Front cover for a driverless carrier, 200 a year, visible and painted in the house colour. A bumper takes collisions, so allow for hands only, 50 N.

In mm, x runs rearward, y sideways from the middle, z up from the ground. The side panels, inner faces at y ±248.5, set the outer profile: upright at x −445 up to z 135, leaning back 25° to z 175, then rising at 30° to the top.

- Bumper: moves below z 62.
- Range sensor: 132 x 80, centred at y 0, z 115, standing 10 proud.
- Standoffs behind the upright face: M4 at y ±147/±214, z 98.
- Bulkhead flange: underside z 248, from x −296 back; M5 screws come down through it at x −252, y 0/±172.
- Side frames: 2 mm sheet against the side panels, front edge 2.1 inside the profile. They fold inwards at the top, from x −296 back, which leaves y ±244.5 free under z 248.
- Corner sensors, 12 diameter, square to the leaning face: y ±228, z 156.
- Four lamps, 19 diameter, square to the slope: y ±38/±114, z 212.5.

The profile has only flat faces, so one sheet can follow it: 1.5 mm aluminium 5052, laser cut, folded and powder coated.

It is 495 mm wide, which leaves 1 mm to each side panel for bend scatter and paint. The lower edge is at z 64, 2 mm above the moving bumper.

The range sensor interrupts the 25° fold. I cut its opening through both faces, 134 mm wide from z 74 to 156.5, so the fold remains as two short bends beside it. A strip above the opening keeps the leaning face in one piece.

The strip below the opening would be too weak if it were flat. It is 10 mm high and 134 mm long, and 50 N at its middle would bend it with 50 x 134 / 8 = 838 N mm even if its ends were held stiffly: 223 MPa, where 5052-H32 yields at about 190. So the cover's lower edge has a flange folded 8 mm back, underside at z 64. That brings the stress to about 160 MPa, even if the edge spans freely between the inner standoffs. The flange ends at y ±243, 3.5 mm short of the side frames, and the small corners beside it end at z 67.5.

Behind the slope a last fold of 30° makes a flat tongue, 58 mm long, that slips under the bulkhead's flange. It carries three M5 clinch nuts, so the screws go in from above. Lamp and sensor holes are 0.3 mm over size.

CAD program (CadQuery, mm):

```python
"""Nose cover."""

import math
import cadquery as cq

THIN = 1.5
THICK = 2
BEND_R = 2
CORNER_R = 2
CLEAR = {3: 3.4, 4: 4.5, 5: 5.5, 6: 6.6, 8: 9}
CLINCH_HOLE = {3: 4.2, 4: 5.4, 5: 6.4}
LAMP_D = 19
SONIC_D = 12
PANEL_PLAY = 0.3
NOSE_X = -445
HALF_WIDTH = 250
TOP_Z = 250
KNEE_Z, BROW_Z, KNEE_ANGLE, SLOPE_ANGLE = 135, 175, 25, 30
FRAME_Y = HALF_WIDTH - THIN
COVER_Y = FRAME_Y - 1
TOP_COVER_X = (-242, 234)
NOSE_LOW_Z = 64
NOSE_TOP_SCREWS = [(-252, y) for y in (-172, 0, 172)]
NOSE_SCREWS = [(y, 98) for y in (-214, -147, 147, 214)]
LAMP_UP, LAMP_PITCH = 75, 76
SONIC_Y, SONIC_Z = 228, 156
RANGER_W = 132
RANGER_H = 80
RANGER_Z = 115


def tan(degrees):
    return math.tan(math.radians(degrees))


def cos(degrees):
    return math.cos(math.radians(degrees))


def sin(degrees):
    return math.sin(math.radians(degrees))


BROW_X = NOSE_X + (BROW_Z - KNEE_Z) * tan(KNEE_ANGLE)
SIDES = (-1, 1)


def slope_x(z):
    """The nose's slope at that height."""
    return BROW_X + (z - BROW_Z) / tan(SLOPE_ANGLE)


def at_corners(corners):
    """Picks the edges across the sheet that pass through these (x, z) corners."""
    return lambda e: any(math.hypot(e.Center().x - x, e.Center().z - z) < 0.01 for x, z in corners)


w, gap, top = COVER_Y, RANGER_W / 2 + 1, TOP_Z - THICK
sill, lintel = RANGER_Z - RANGER_H / 2 - 1, RANGER_Z + RANGER_H / 2 + 1.5
flange_y = 243  # half width of the bottom flange and of the tongue
flange_x = NOSE_X + 8  # stiffens the strip under the range sensor
length = (top - BROW_Z) / sin(SLOPE_ANGLE)

# outer faces of the sheet, with local y up the sheet
front = cq.Plane((NOSE_X, 0, 0), (0, -1, 0), (-1, 0, 0))
knee = cq.Plane((NOSE_X, 0, KNEE_Z), (0, -1, 0), (-cos(KNEE_ANGLE), 0, sin(KNEE_ANGLE)))
slope = cq.Plane((BROW_X, 0, BROW_Z), (0, -1, 0), (-sin(SLOPE_ANGLE), 0, cos(SLOPE_ANGLE)))

# bent sheet, seen from the side
brow_miter = THIN * tan((90 - SLOPE_ANGLE - KNEE_ANGLE) / 2)
outer = [(NOSE_X, NOSE_LOW_Z), (NOSE_X, KNEE_Z), (BROW_X, BROW_Z), (slope_x(top), top)]
inner = [
    (NOSE_X + THIN, NOSE_LOW_Z + THIN),
    (NOSE_X + THIN, KNEE_Z - THIN * tan(KNEE_ANGLE / 2)),
    (BROW_X + THIN * cos(KNEE_ANGLE) - brow_miter * sin(KNEE_ANGLE),
     BROW_Z - THIN * sin(KNEE_ANGLE) - brow_miter * cos(KNEE_ANGLE)),
    (slope_x(top) + THIN * tan(SLOPE_ANGLE / 2), top - THIN),
]
profile = (
    [(flange_x, NOSE_LOW_Z)] + outer + [(TOP_COVER_X[0], top), (TOP_COVER_X[0], top - THIN)]
    + inner[::-1] + [(flange_x, NOSE_LOW_Z + THIN)]
)
nose = cq.Workplane("XZ", origin=(0, w, 0)).polyline(profile).close().extrude(2 * w)
nose = nose.edges("|Y").filter(at_corners(outer)).fillet(BEND_R + THIN)
nose = nose.edges("|Y").filter(at_corners(inner)).fillet(BEND_R)

# the bottom flange and the tongue are narrower than the cover, from their bends on
low_end = NOSE_LOW_Z + BEND_R + THIN
high_end = length - (BEND_R + THIN) * tan(SLOPE_ANGLE / 2)
nose = (
    nose.copyWorkplane(cq.Workplane(front))
    .pushPoints([(side * (flange_y + 5), low_end - 5) for side in SIDES])
    .rect(10, 10)
    .cutBlind(-10)
)
nose = (
    nose.copyWorkplane(cq.Workplane(slope))
    .pushPoints([(side * (flange_y + 5), high_end + 50) for side in SIDES])
    .rect(10, 100)
    .cutBlind(-40)
)
nose = nose.edges("|Z").filter(lambda e: e.Length() < 2 * THIN).fillet(CORNER_R)

# window of the range sensor, across the knee
lower = (
    cq.Workplane(front)
    .center(0, (sill + KNEE_Z) / 2)
    .rect(2 * gap, KNEE_Z - sill)
    .extrude(-5)
    .faces("<Z").edges("not |Y").fillet(CORNER_R)
)
rise = (lintel - KNEE_Z) / cos(KNEE_ANGLE)
upper = (
    cq.Workplane(knee)
    .center(0, rise / 2)
    .rect(2 * gap, rise)
    .extrude(-5)
    .faces(">Z").edges("not |Y").fillet(CORNER_R)
)
nose = nose.cut(lower).cut(upper)

# screws, sonic sensors and lamps
nose = nose.copyWorkplane(cq.Workplane(front)).pushPoints(NOSE_SCREWS).hole(CLEAR[4], 2 * THIN)
nose = (
    nose.copyWorkplane(cq.Workplane(knee))
    .pushPoints([(side * SONIC_Y, (SONIC_Z - KNEE_Z) / cos(KNEE_ANGLE)) for side in SIDES])
    .hole(SONIC_D + PANEL_PLAY, 2 * THIN)
)
nose = (
    nose.copyWorkplane(cq.Workplane(slope))
    .pushPoints([((1.5 - k) * LAMP_PITCH, LAMP_UP) for k in range(4)])
    .hole(LAMP_D + PANEL_PLAY, 2 * THIN)
)
nose = (
    nose.copyWorkplane(cq.Workplane("XY", origin=(0, 0, top)))
    .pushPoints(NOSE_TOP_SCREWS)
    .hole(CLINCH_HOLE[5], 2 * THIN)
)

result = nose
```
